Between a crawler's drive shaft and its wheel hub sits a flange that stays with the wheel, so that one nut releases both. Measure outward from the shaft's shoulder, in mm.

- Shaft: 19.97 diameter, to slide in a 20 mm bore, with a 6 mm wide key that stands to 12.5 from the axis. The key is 14 long with round ends.
- An M12 nut with a 26 mm flange clamps the piece against the shoulder, bearing at 16.
- Wheel hub: its 7 mm web seats at 9 and is centred on a 32 mm bore. Four M5 x 16 screws come through it from outside, on a 44 mm circle.
- The hub's skirt, 58 inside, surrounds the flange.
- Torque 31 N m, at which the wheel skids; radial load 1000 N.
- Wet and gritty, -40 to +40 °C.
- Production: 80 a year.

This piece is handled in mud and must slide off after months in the wet, so it is stainless. 303 turns, broaches and taps easily.

The flange is 9 mm thick and 55.5 mm across, which leaves 1.25 mm all round inside the hub's skirt. Its four M5 threads go right through, so the 9 mm of screw that passes the web is fully used.

A 31.95 mm pilot centres the hub. It is 7 mm long, as thick as the web, so its end lies at 16 mm and takes the nut. The nut thus clamps the flange and not the hub, and the hub's own screws stay tight when the wheel comes off.

The keyway is broached through. On the key's 8 mm of straight side, 31 N m gives 3100 / (8 × 2.5) = 155 MPa.

The model, in FreeCAD:

```python
"""Half-axle. z points outward along the shaft, whose shoulder lies at z = 31."""

import FreeCAD as App
import Part
from FreeCAD import Vector
from math import cos, radians, sin

HUB_FACE = 47
WHEEL_SCREW_R = 22
HALF_AXLE_S, HALF_AXLE_D, HALF_AXLE_PILOT = (31, 40), 56, 32
SHAFT_D = 20
KEY_W = 6
KEY_TOP = 12.8


def polar(r, angle):
    return (r * cos(radians(angle)), r * sin(radians(angle)))


def circle_of(r, count, first=0):
    return [polar(r, first + 360 * k / count) for k in range(count)]


def chamfered(points):
    """The corners (r, z) of a turned section; a third number breaks that corner."""
    out = []
    for before, here, after in zip(points[-1:] + points[:-1], points, points[1:] + points[:1]):
        p = Vector(here[0], here[1], 0)
        ends = [p + (Vector(q[0], q[1], 0) - p).normalize() * here[2] for q in (before, after)] if len(here) > 2 else [p]
        out += [(v.x, v.y) for v in ends]
    return out


def section(points):
    """The half section of a turned piece, ready to revolve about z."""
    corners = [Vector(r, 0, z) for r, z in chamfered(points)]
    return Part.Face(Part.makePolygon(corners + corners[:1]))


def keyway(z0, z1):
    return Part.makeBox(KEY_TOP, KEY_W, z1 - z0, Vector(0, -KEY_W / 2, z0))


WHEEL_SCREWS = circle_of(WHEEL_SCREW_R, 4, 45)
HALF_AXLE = [
    (SHAFT_D / 2, HALF_AXLE_S[0], 0.6), (HALF_AXLE_D / 2 - 0.25, HALF_AXLE_S[0], 0.5), (HALF_AXLE_D / 2 - 0.25, HALF_AXLE_S[1], 0.5), (HALF_AXLE_PILOT / 2 - 0.025, HALF_AXLE_S[1]),
    (HALF_AXLE_PILOT / 2 - 0.025, HUB_FACE, 0.6), (SHAFT_D / 2, HUB_FACE, 0.4)]

axle = section(HALF_AXLE).revolve(Vector(0, 0, 0), Vector(0, 0, 1), 360)
axle = axle.cut(keyway(HALF_AXLE_S[0], HUB_FACE))
for x, y in WHEEL_SCREWS:
    axle = axle.cut(Part.makeCylinder(2.5, HUB_FACE - HALF_AXLE_S[0] + 2, Vector(x, y, HALF_AXLE_S[0] - 1)))

result = axle
Part.show(result)
```
